Background: a robotic mower's bodywork stands on four short coil springs that bend when it bumps into something. A small part on top of each spring carries the bodywork and lets it stay level. Heights are from the spring's upper end.

Requirements:
- Hold on to the spring without glue: 10.8 mm outside, 1.5 mm wire, wound right-hand, with closed end coils.
- Fit a soft socket in the bodywork. Its round cavity is 10.3 mm across, centred 12.85 mm up. Its throat is 9.3 mm across from 10.6 down to 10 mm up, and opens to 12.6 mm at 7 mm up.
- Tilt 24° in the socket, in any direction.
- Hold the upper end of a rubber bellows with a 14.3 mm bore. Its lip, with a 9.2 mm hole, hooks over an edge 2 mm up and pulls down with 7 N.
- Carry 5 N of bodywork.
- Be fitted with a common hand tool.
- 120,000 a year.

The socket calls for a ball. At 10 mm it has 0.3 mm of play in the cavity, and acetal slides well there. It bears on the cavity's top, with its centre 13 mm up.

The neck is 6 mm thick. Tilted by 24°, its side lies 3 × tan 24° + 3 / cos 24° = 4.6 mm off centre at the throat's lower edge, just inside the 4.65 mm available.

Below, a 7.85 mm spigot enters the spring's 7.8 mm bore. It carries a thread 0.3 mm high with 1.7 turns, which follows the groove between the closed coils, so the head screws in and stays. A slot across the ball, 1.2 mm wide, takes a straight screwdriver.

A flange 15 mm across and 2 mm thick sits on the spring and gives the bellows its edge.

The mould parts in a plane through the axis, as the neck lies trapped between ball and flange. The slot runs in the opening direction, so it needs no slide. A core pin from the spigot hollows neck and ball, which limits sinking where the plastic is thick; it lies across the opening direction, so a slide must draw it.

The part in build123d (millimetres):

```python
"""Ball head. A straight driver in its slot screws it into the post spring, whose upper end lies at z = 159."""

import math
from build123d import *

def rect(w, h, x=0.0, y=0.0):
    return [(x - w / 2, y - h / 2), (x + w / 2, y - h / 2), (x + w / 2, y + h / 2), (x - w / 2, y + h / 2)]


CUT = Mode.SUBTRACT
DRAFT = 1.5
PLUNGER_TOP = 145
SPIGOT_D, SPIGOT_L, SPIGOT_THREAD = 7.85, 4.5, (1.7, 0.3, 1.7)  # pitch, height and turns of the thread
CAP_COLLAR = 15
POST_SPRING_L = 14
BALL_D = 10
BALL_Z = 172
BALL_NECK = 6
BALL_SLOT = (1.2, 1.5)
POST_SPRING = (10.8, 1.5)


def grown(points, by):
    """An outline moved outward."""
    flat = [Vector(p[0], p[1]) for p in points]
    turn = math.copysign(1, sum(a.cross(b).Z for a, b in zip(flat, flat[1:] + flat[:1])))
    out = []
    for k, p in enumerate(flat):
        a, b = ((q - r).normalized().cross(Vector(0, 0, turn)) for q, r in ((p, flat[k - 1]), (flat[(k + 1) % len(flat)], p)))
        q = p + (a + b) * (by / (1 + a.dot(b)))
        out.append((q.X, q.Y, *points[k][2:]))
    return out


def outline(points, r=0.0, grow=0.0, plane=Plane.XY):
    """A closed outline with corners of radius r (one, or one for each), grown outward."""
    flat = [Vector(*p) for p in grown(points, grow)]
    turn = sum(a.cross(b).Z for a, b in zip(flat, flat[1:] + flat[:1]))
    corners = []
    for k, p in enumerate(flat):
        a, b = (flat[k - 1] - p).normalized(), (flat[(k + 1) % len(flat)] - p).normalized()
        radius, half = r[k] if isinstance(r, (list, tuple)) else r, math.radians(a.get_angle(b)) / 2
        radius = radius and max(radius + grow * math.copysign(1, b.cross(a).Z * turn), 0.2)
        run = radius / math.tan(half)
        corners.append([p + a * run, p + (a + b).normalized() * (radius / math.sin(half) - radius), p + b * run] if radius else [p])
    edges = []
    for this, following in zip(corners, corners[1:] + corners[:1]):
        if len(this) > 1:
            edges.append(Edge.make_three_point_arc(*this))
        edges.append(Edge.make_line(this[-1], following[0]))
    return plane.from_local_coords(Wire(edges))


def prism(points, z0, z1, r=0.0, grow=0.0, draft=DRAFT, plane=Plane.XY):
    """An outline at z0, drawn to z1; it narrows that way by the draft."""
    taper = abs(z1 - z0) * math.tan(math.radians(draft))
    if not draft:
        return Solid.extrude(Face(outline(points, r, grow, plane.offset(z0))), plane.z_dir * (z1 - z0))
    return Solid.make_loft([outline(points, r, grow, plane.offset(z0)), outline(points, r, grow - taper, plane.offset(z1))], ruled=True)


def turned(profile, at=(0, 0), r=0.0):
    """A section (radius, z), turned about an upright axis."""
    return Solid.revolve(Face(outline(profile, r, plane=Plane.XZ)), 360, Axis.Z).moved(Location((*at[:2], 0)))


def spigot_thread(low, start):
    """A thread that rises from low, at an angle. It is shallow enough to start in the groove between the post spring's closed end coils."""
    r, (pitch, high, turns) = SPIGOT_D / 2, SPIGOT_THREAD
    section = Face(outline([(r - high, -0.7), (r + high, -0.12), (r + high, 0.12), (r - high, 0.7)], plane=Plane.XZ))
    return Solid.sweep(section, Wire([Edge.make_helix(pitch, turns * pitch, r)]), is_frenet=True).moved(Location((0, 0, low), (0, 0, start)))


seat, spigot, r, neck, (slot, deep) = PLUNGER_TOP + POST_SPRING_L, SPIGOT_D / 2, BALL_D / 2, BALL_NECK / 2, BALL_SLOT
pitch, _, turns = SPIGOT_THREAD
with BuildPart() as head:
    add(turned([(0, seat - SPIGOT_L), (spigot - 0.3, seat - SPIGOT_L), (spigot, seat - SPIGOT_L + 0.3), (spigot, seat), (CAP_COLLAR / 2, seat), (CAP_COLLAR / 2, seat + 2),
                (neck + 1, seat + 2), (neck, seat + 3), (neck, BALL_Z), (0, BALL_Z)]))
    add(spigot_thread(seat - POST_SPRING[1] / 2 - turns * pitch, -360 * turns))
    with Locations((0, 0, BALL_Z)):
        Sphere(r)
    add(turned([(0, seat - SPIGOT_L), (2, seat - SPIGOT_L), (1.9, seat + 1), (1.5, seat + 2.5), (1.35, BALL_Z + 1.5), (0, BALL_Z + 1.5)]), mode=CUT)
    add(prism(rect(slot, BALL_D), BALL_Z + r - deep, BALL_Z + r + 1, draft=0), mode=CUT)

result = head.part
```
